A laboratory instrument shows its name on the front of its painted plastic housing.

- The label lies in a recess, 77 x 23 mm at its mouth and 76.7 x 22.7 mm at its floor, with 3 mm corners. The recess is flat and at least 0.5 mm deep.
- It is bonded to the floor of the recess and must peel off to be changed.
- Sleeves and wiping cloths mustn't catch its edge.
- It is wiped with disinfectant and carries no load.
- One per instrument, 400 a year.

Polyester sheet stands up to disinfectant, takes print and is flexible enough to peel off. I cut it by laser, which needs no die for 400 a year.

At 0.25 mm thick it lies at least 0.2 mm below the housing's surface, even with a thin film of adhesive, so a cloth passes over its edge. The outline is 76 x 22 mm. That leaves about 0.3 mm on every side at the recess floor, enough to drop it in by hand without it riding up the sloping walls. The corners have a 2.5 mm radius and follow those of the recess.

The part in CadQuery (millimetres):

```python
"""Name label."""

import cadquery as cq

LABEL_W = 77
LABEL_H = 23
LABEL_T = 0.25


result = (
    cq.Workplane("XY")
    .box(LABEL_W - 1, LABEL_H - 1, LABEL_T, centered=(True, True, False))
    .edges("|Z")
    .fillet(2.5)
)
```
